We need a lid for the rear end of a robot joint, 4,500 a year. It keeps out dust and splashes (IP54), takes knocks, and comes off for service.

Datum: z runs along the joint's axis, x toward its side port, z = 0 on the port's axis.
- The barrel is Ø121 at z = 0 and tapers 1° a side toward the lid, which carries on its line.
- The trim ring below ends on a plane through z = 44.5 on the axis, rising 20° toward +x.
- From that plane a lip stands up 3.8 mm, its outer face 1.4 mm under the barrel's skin. From 2.2 mm up it steps back to 2.4 mm under the skin and carries an O-ring of 1.5 mm cord.
- Four M3 standoffs end at z = 69, on radius 51.5 at 45°, 135°, 225° and 315°. Their button-head screws come with nylon sealing washers, Ø7 x 0.5.
- Between them, cables reach z = 73.

At 4,500 a year a mould pays, and PC-ABS takes knocks. The barrel's 1° taper doubles as mould draft.

The wall is 2.5 mm, and 2 mm at the sides of the screw pockets. At the slanted edge it thins to a 1.2 mm skirt that slides over the lip with 0.2 mm of play. The skirt squeezes the O-ring sideways from 1.5 to 1.2 mm, a fifth, so the seal doesn't depend on how hard the screws are pulled. The edge stays 0.5 mm clear of the trim ring, so the lid seats on the standoffs alone.

Over each standoff an open pocket drops to z = 71.5, which leaves 2.5 mm under the screw and sinks its head below the top. The pocket is 8 mm wide at its floor, so the Ø7 washer lies flat there and seals the screw's hole. The top is at z = 79. A ring-shaped trough, 1.2 mm deep, runs round a slightly raised disc; under the trough the inside is at 75.3, clear of the cables. The outer edge is rounded to 9 mm, as people will touch it.

The model, in CadQuery:

```python
"""Large cover."""

from math import cos, radians, sin, tan
import cadquery as cq


class Large:
    barrel = 121
    back = 79  # cover's top
    cover_seam = 44.5  # where the slanted seam crosses the axis
    cover_edge, cover_dish = 9, 86
    pillar_r, pillar_angles, pillar_top = 51.5, (45, 135, 225, 315), 69


COVER_SLANT = 20
BARREL_DRAFT = 1
COVER_WALL = 2.5
STRIPE_LIP = 3.8
NOTCH = 8
COVER_SKIRT = 1.2
COVER_GAP = 0.5
COVER_TROUGH, COVER_TROUGH_WIDTH, COVER_DISC = 1.2, 4.5, 0.8  # a ring-shaped trough round the raised disc in the cover's top
CLEAR = {3: 3.4}


def polar(r, angle):
    return r * cos(radians(angle)), r * sin(radians(angle))


def turn(profile):
    """Revolves an outline of (diameter, z) about z."""
    return (
        cq.Workplane("XZ")
        .polyline([(d / 2, z) for d, z in profile])
        .close()
        .revolve(360, (0, 0, 0), (0, 1, 0))
    )


def slanted(z, angle):
    a = radians(angle)
    return cq.Plane(origin=(0, 0, z), xDir=(cos(a), 0, sin(a)), normal=(-sin(a), 0, cos(a)))


def barrel_r(s, z):
    """The barrel is widest on the port's axis and drafted toward the cover."""
    return s.barrel / 2 - z * tan(radians(BARREL_DRAFT))


def drafted(s, inset, z0, z1):
    """Two corners of an outline that follows the barrel at a depth below its skin."""
    return [(2 * (barrel_r(s, z) - inset), z) for z in (z0, z1)]


def slanted_ring(s, outer, inner, seam, height):
    slab = cq.Workplane(seam).rect(300, 300).extrude(height)
    return turn(drafted(s, outer, 0, s.back) + drafted(s, inner, s.back, 0)).intersect(slab)


def screw_notches(s, width, floor):
    """Open pockets round the cover screws, which widen upward."""
    height = s.back + 1 - floor
    top_width = width + height * 0.06
    notch = (
        cq.Workplane("XY", origin=(s.pillar_r + 8, 0, floor))
        .slot2D(16 + width, width)
        .workplane(offset=height)
        .slot2D(16 + top_width, top_width)
        .loft()
    )
    return [notch.rotate((0, 0, 0), (0, 0, 1), a) for a in s.pillar_angles]


def cover_form(s, inset):
    """The cover's outside, or with an inset the room within."""
    top = s.back - inset
    floor, disc = top - COVER_TROUGH, s.cover_dish - 2 * COVER_TROUGH_WIDTH - inset
    form = (
        turn([(0, 0), *drafted(s, inset, 0, top), (s.cover_dish, top), (s.cover_dish - 5, floor), (disc, floor), (disc - COVER_DISC, floor + COVER_DISC), (0, floor + COVER_DISC)])
        .faces(">Z")
        .edges(cq.selectors.RadiusNthSelector(-1))
        .fillet(s.cover_edge - inset)
    )
    for notch in screw_notches(s, NOTCH + 1.6 * inset, s.pillar_top + COVER_WALL - inset):
        form = form.cut(notch)
    return form


s = Large

seam = slanted(s.cover_seam, COVER_SLANT)
above_seam = cq.Workplane(seam).workplane(offset=COVER_GAP).rect(300, 300).extrude(150)

cover = (
    cover_form(s, 0)
    .cut(cover_form(s, COVER_WALL))
    .intersect(above_seam)
    .cut(slanted_ring(s, COVER_SKIRT, COVER_WALL + 1, seam, STRIPE_LIP + COVER_GAP))  # the skirt slides over the O-ring
)

screw_holes = (
    cq.Workplane("XY", origin=(0, 0, s.pillar_top))
    .pushPoints([polar(s.pillar_r, a) for a in s.pillar_angles])
    .circle(CLEAR[3] / 2)
    .extrude(COVER_WALL)
)

result = cover.cut(screw_holes)
```
